- Ties the outer end of a wheel spoke to the rim and a track link in a toy vehicle.
- Datum: z = 0 is the joint between the spoke's sleeve and the rim bar, with z outward.
- Sleeve, below z = 0: cross hole 4.86 mm across, arms 1.86 mm, free down to z = -8. All along it, two opposite lands, 0.8 mm wide and 4.77 mm apart, grip a 4.8 mm axle.
- Rim bar, z = 0.1 to 7.9: round 4.9 mm hole, with counterbores 6 mm wide and 0.7 mm deep in both faces.
- Thin plate, z = 8.05 to 11.95: the same hole and counterbores.
- Track link, z = 12.07 to 15.07: plain 4.9 mm hole, open space behind. The link must stay on, yet come off by hand.
- Worst load: 4.4 N sideways at the link and 3.2 N inward.
- Indoor use, rebuilt many times.
- 120,000 a year.

One end has to key into a cross and the other to snap through three round holes, so this is half axle, half split pin. A 5.8 mm collar, 0.7 mm thick, sits in the bar's first counterbore and sets the depth. It is solid across and joins the cross stub to the hollow shank.

The shank is 4.8 mm, with friction pads at 4.93 mm for a light grip. Its 5.2 mm lips start at z = 15.2, just behind the link. They are ramped on both sides, so the link also pulls off. A slit 6.4 mm deep frees the tip, and a slot lower down lets the middle pads spring.

Acetal stands the repeated flexing. The side load puts 4.4 × 15 = 66 N mm on the stub, about 9 MPa. In the injection mould the plates form stub, lips and slit, and one core pin forms the bore.

The part in FreeCAD (millimetres):

```python
"""Axle pin 3."""

import FreeCAD as App
import Part
from FreeCAD import Vector
from math import radians, tan

PITCH = 8
PLAY = 0.1  # each element is this much short of its room at each face
HOLE_D = 4.9
RECESS_H = 0.7
AXLE_D, AXLE_ARM = 4.8, 1.8
HAND_GRIP = 0.03
PIN_D, PIN_BORE = 4.8, 2.8
COLLAR_D = 5.8
LIP_D, LIP_ARC, LIP_IN, LIP_OUT = 5.2, 50, 25, 35  # a lip is ramped both ways, by these degrees, so that fingers push a pin in and pull it out
SLIT_W, SLIT_L, PAD_L = 1.4, 6.4, 5.8
SLOT_W, SLOT_L = 1.2, 6  # lets the middle of a long pin spring
DRAFT = 0.6


def turned(points, start, arc):
    """The solid of revolution about z through (radius, z) points, from the angle start over arc."""
    corners = [Vector(x, 0, z) for x, z in points]
    face = Part.Face(Part.makePolygon(corners + corners[:1]))
    face.rotate(Vector(0, 0, 0), Vector(0, 0, 1), start)
    return face.revolve(Vector(0, 0, 0), Vector(0, 0, 1), arc)


def slot(z, length, width):
    """An upright slot with round ends, centred at height z, right through the pin along y."""
    r, y = width / 2, -LIP_D
    low, high = z - length / 2 + r, z + length / 2 - r
    a, b = Vector(r, y, low), Vector(r, y, high)
    c, d = Vector(-r, y, high), Vector(-r, y, low)
    outline = Part.Wire([
        Part.LineSegment(a, b).toShape(),
        Part.Arc(b, Vector(0, y, high + r), c).toShape(),
        Part.LineSegment(c, d).toShape(),
        Part.Arc(d, Vector(0, y, low - r), a).toShape(),
    ])
    return Part.Face(outline).extrude(Vector(0, 2 * LIP_D, 0))


def axle_stub(length):
    """Cross axle from z = 0 down, with a lead-in at its tip."""
    r, lead = AXLE_D / 2, 0.5
    wide, arm = AXLE_D + 1, AXLE_ARM
    cross = Part.makeBox(wide, arm, length, Vector(-wide / 2, -arm / 2, -length))
    cross = cross.fuse(Part.makeBox(arm, wide, length, Vector(-arm / 2, -wide / 2, -length)))
    envelope = Part.makeCylinder(r, length - lead, Vector(0, 0, lead - length))
    envelope = envelope.fuse(Part.makeCone(r - lead, r, lead, Vector(0, 0, -length)))
    return cross.removeSplitter().common(envelope).removeSplitter()


def pin_end(modules, collar):
    """One end of a friction pin, from z = 0 up: collar, shank with two friction pads (four if longer than one module), split tip with two lips."""
    r, pad, lip, tip = PIN_D / 2, (HOLE_D + HAND_GRIP) / 2, LIP_D / 2, modules * PITCH - PLAY
    middle, foot = PITCH / 2, tip - RECESS_H  # the lip rises just behind the track link
    crest = [(lip, foot + (lip - pad) / tan(radians(LIP_OUT))), (lip, tip - (lip - r) / tan(radians(LIP_IN)))]
    end = Part.makeCylinder(COLLAR_D / 2, collar).fuse(Part.makeCylinder(r, tip)).removeSplitter()

    pads = []
    for angle in (0, 180):  # lips and friction pads
        start = angle - LIP_ARC / 2
        pads.append(turned([(r - 0.3, tip - PAD_L - 0.5), (pad, tip - PAD_L), (pad, foot), *crest, (r, tip), (r - 0.3, tip)], start, LIP_ARC))
        if modules > 1:
            pads.append(turned([(r - 0.3, middle - 2), (pad, middle - 1.5), (pad, middle + 1.5), (r - 0.3, middle + 2)], start, LIP_ARC))
    end = end.multiFuse(pads).removeSplitter()

    # the hollow widens toward the tip and stops at the collar
    slope = tan(radians(DRAFT))
    end = end.cut(Part.makeCone(PIN_BORE / 2 + collar * slope, PIN_BORE / 2 + tip * slope, tip - collar, Vector(0, 0, collar)))
    end = end.cut(slot(tip, 2 * SLIT_L, SLIT_W))
    if modules > 1:
        end = end.cut(slot(middle, SLOT_L, SLOT_W))
    return end.removeSplitter()


modules = 3

result = pin_end(modules - 1, RECESS_H).fuse(axle_stub(PITCH - PLAY)).removeSplitter()
Part.show(result)
```
